- Pivot for a tilting caster beam at the front of a small vehicle.
- Two fixed cheeks of 3 mm coated plate, outer faces 140 apart, with 10.3 holes. The outer faces may scatter by about 1 in all, from folding and paint.
- The beam turns on the pin in two plastic bushes of 10.05 bore, 5 long, each just inside a cheek.
- Load: up to 660 N in all. It can lie 25 off the middle, so one end takes up to 460 N. Motion: under 2 degrees each way, constantly.
- A bracket in front has a window, 26 wide and 10 deep, for the pin's end. With the vehicle's nose off, the pin can be drawn out forward through it.
- Behind the rear cheek there is 10 of room, up to the battery, which slides out sideways.
- The pin must come out by hand for service, and must not rust into its bushes: the floor below is mopped.
- 200 a year.

Load hardly decides this pin. The bushes sit close to the cheeks, about 5 mm from middle to middle, so 460 N bends it with 2.3 Nm. On 10 mm diameter that is 23 MPa. The bushes set the diameter, and at 460/(10 x 5) = 9 N/mm² plastic bears such small, slow swings.

Rust would seize it, so it is 303 stainless, which also turns easily. Bright bar already fits the bores; only the ends are faced, chamfered 0.5 and grooved.

Each groove is 8 mm across and 1.05 wide for a standard E-clip, and starts 0.6 mm outside its cheek. The two gaps together take up the 1 mm of scatter. The pin is 148 long and stands 4 mm out at each end, within the room in front and behind. With the battery out and the rear clip off it pulls out forward.

The model, in OpenSCAD:

```openscad
// Rocker pin.

$fn = 96;

SIDES = [1, -1];  // rear and front end: the pin lies along z
E_CLIP = [8, 16, 1];  // DIN 6799: groove, across, thick
PIN_D = 10;
PIN_END = 4;
PIN_CHAMFER = 0.5;
CLIP_PLAY = 0.6;
span = 140;
eps = 0.01;

module make_ring(inside, outside, wide) {
    difference() {
        cylinder(d = outside, h = wide);
        translate([0, 0, -eps])
            cylinder(d = inside, h = wide + 2 * eps);
    }
}

module chamfered_rod(d, length, c) {
    r = d / 2;
    h = length / 2;
    rotate_extrude()
        polygon([
            [0, -h], [r - c, -h], [r, -h + c],
            [r, h - c], [r - c, h], [0, h]
        ]);
}

module pin() {
    difference() {
        chamfered_rod(PIN_D, span + 2 * PIN_END, PIN_CHAMFER);
        for (side = SIDES)
            rotate([side > 0 ? 0 : 180, 0, 0])
                translate([0, 0, span / 2 + CLIP_PLAY])
                    make_ring(E_CLIP[0], PIN_D + 1, E_CLIP[2] + 0.05);
    }
}

pin();
```
